The shaft carries a cart's drive wheel and takes torque from a planetary reducer, without loading the reducer's own bearings. Distances run outward from the reducer's mounting face, in mm:

- Reducer shaft: 25 diameter, ends at 55, with an 8 mm wide key from 10 to 50.
- Inboard bearing 40 x 68 x 15, from 4 to 19.
- Outboard bearing 35 x 62 x 20, from 66 to 86.
- Seal for a 35 shaft, 88 to 95.
- Wheel hub: bore 30, from 100 to 145, key 8 x 7 x 36, held by an end washer and an M10 screw.

The wheel's load of 6.8 kN acts at 120. Torque is 105 Nm rated and 260 Nm peak, in both directions. We build 120 a year.

All seats share one axis, so this is a turned C45 part with its bearing seats ground in one holding. Outward, the diameters are 40, then a 46 collar between the bearings, 35 and 30. Each bearing has a shoulder on the collar, and the seal runs on the 35 seat's extension. The step from 30 to 35 has only a 0.5 chamfer, 34 across at its small end, and a seal's lip needs a lead-in from about 32. A chamfer down to 32 would halve the wheel's shoulder, from 2 mm wide to 1, so the step stays short and we fit the seal over a tapered sleeve, 30 inside and rising from 32 to just over 35 outside, before the wheel's key goes in. Whoever changes a seal later needs the sleeve too.

The inner end is a 25 mm socket, 56 deep, that slides over the reducer's shaft and key. Its keyway is slotted into a 10 mm cross hole, because a slotting tool needs somewhere to run out in a blind bore.

At the outboard bearing's middle the wheel gives 6.8 kN x 44 mm = 299 Nm. The section there is solid, and 35 mm sees 71 MPa. At peak torque the 30 mm end has 49 MPa of shear before the keyway's effect.

The shaft stops at 144, 1 mm inside the hub, so the end washer clamps the wheel and not the shaft.

CAD program (FreeCAD, mm):

```python
"""Wheel shaft. z runs outward from the cart's middle; the reducer's mounting face is at z = 280."""

import FreeCAD as App
import Part
from FreeCAD import Vector

PITCH = {3: 0.5, 4: 0.7, 5: 0.8, 6: 1, 8: 1.25, 10: 1.5, 12: 1.75, 16: 2}
KEY_W = 8  # DIN 6885, for shafts of 22 to 30
KEY_H = 7
KEYWAY_SHAFT = 4  # depth in the shaft
KEYWAY_HUB = 3.3  # depth in the hub
END_TAP = 24  # depth of the M10 thread in the outer end
LEAD_IN = 0.5  # chamfer on shafts and bores
SEAT_GRIP = 0.01  # k5 bearing seats
WHEEL_BORE = 30
WHEEL_HUB = (380, 425)  # from, to
WHEEL_KEY_L = 36
REDUCER_FACE = 280
OUTPUT_D = 25
OUTPUT_L = 55  # standard 120 frame: spigot 80, bolt circle 100, shaft 25 x 55
SPIGOT_H = 4
INNER_BEARING = (40, 68, 15)  # 6008
OUTER_BEARING = (35, 62, 20)
INNER_AT = REDUCER_FACE + SPIGOT_H
OUTER_AT = 346
RUN_OUT_D = 10  # cross hole in which the socket's keyway ends
SHAFT_COLLAR_D = 46


def holes(spots, d, on, depth):
    """Holes square to a plane, so deep."""
    return [Part.makeCylinder(d / 2, depth, Vector(x, y, 0), Vector(0, 0, -1)).transformed(on.toMatrix())
            for x, y in spots]


def blind_taps(spots, thread, depth, on):
    """Tapped holes, drilled three pitches deeper than the thread."""
    return holes(spots, thread, on, depth) + holes(spots, thread - PITCH[thread], on, depth + 3 * PITCH[thread])


def turned(*steps, bore):
    """Half section about z. Steps and bore are (diameter, from, to), rising; outer corners get a lead-in chamfer."""
    outside = [Vector(d / 2, 0, z) for d, low, high in steps for z in (low, high)]
    inside = [Vector(d / 2, 0, z) for d, low, high in bore for z in (low, high)]
    points = outside + inside[::-1]
    outline = []
    for a, b, c in zip(points[-1:] + points, points, points[1:] + points[:1]):
        if b.x and (b.x - a.x) * (c.z - b.z) > (b.z - a.z) * (c.x - b.x):
            outline += [b + (a - b).normalize() * LEAD_IN, b + (c - b).normalize() * LEAD_IN]
        else:
            outline.append(b)
    return Part.Face(Part.makePolygon(outline + outline[:1]))


def shaft_keyway(d, middle, length):
    """Round-ended keyway along z, on the +x side of a shaft."""
    x, r = d / 2 - KEYWAY_SHAFT, KEY_W / 2
    low, high = middle - length / 2 + r, middle + length / 2 - r
    slot = [
        Part.LineSegment(Vector(x, r, low), Vector(x, r, high)),
        Part.Arc(Vector(x, r, high), Vector(x, 0, high + r), Vector(x, -r, high)),
        Part.LineSegment(Vector(x, -r, high), Vector(x, -r, low)),
        Part.Arc(Vector(x, -r, low), Vector(x, 0, low - r), Vector(x, r, low)),
    ]
    return Part.Face(Part.Wire([s.toShape() for s in slot]))


def hub_keyway(d, low, high):
    """Keyway along z, on the +x side of a bore."""
    return Part.makeBox(d / 2 + KEYWAY_HUB, KEY_W, high - low, Vector(0, -KEY_W / 2, low))


INNER_END = INNER_AT + INNER_BEARING[2]
SHAFT_END, SOCKET_END, SOCKET_KEY_END = WHEEL_HUB[1] - 1, REDUCER_FACE + OUTPUT_L + 5, REDUCER_FACE + OUTPUT_L - 3
RUN_OUT = [(0, SOCKET_KEY_END + 2)]
# x along y, y along z, facing +x
COLLAR_SIDE = App.Placement(Vector(SHAFT_COLLAR_D / 2, 0, 0), App.Rotation(Vector(1, 1, 1), 120))

# The 35 step keeps a short chamfer for the wheel's shoulder; the seal is fitted over a tapered sleeve
half = turned(
    (INNER_BEARING[0] + SEAT_GRIP, INNER_AT, INNER_END),
    (SHAFT_COLLAR_D, INNER_END, OUTER_AT),
    (OUTER_BEARING[0] + SEAT_GRIP, OUTER_AT, WHEEL_HUB[0]),
    (WHEEL_BORE - 0.02, WHEEL_HUB[0], SHAFT_END),
    bore=[(OUTPUT_D, INNER_AT, SOCKET_END), (0, SOCKET_END, SHAFT_END)],
)
shaft = half.revolve(Vector(0, 0, 0), Vector(0, 0, 1), 360)
cuts = holes(RUN_OUT, RUN_OUT_D, COLLAR_SIDE, SHAFT_COLLAR_D / 2)
cuts.append(hub_keyway(OUTPUT_D, INNER_AT, SOCKET_KEY_END))
cuts.append(shaft_keyway(WHEEL_BORE, sum(WHEEL_HUB) / 2, WHEEL_KEY_L).extrude(Vector(KEY_H, 0, 0)))
cuts += blind_taps([(0, 0)], 10, END_TAP, App.Placement(Vector(0, 0, SHAFT_END), App.Rotation()))
for tool in cuts:
    shaft = shaft.cut(tool)

result = shaft.removeSplitter()
Part.show(result)
```
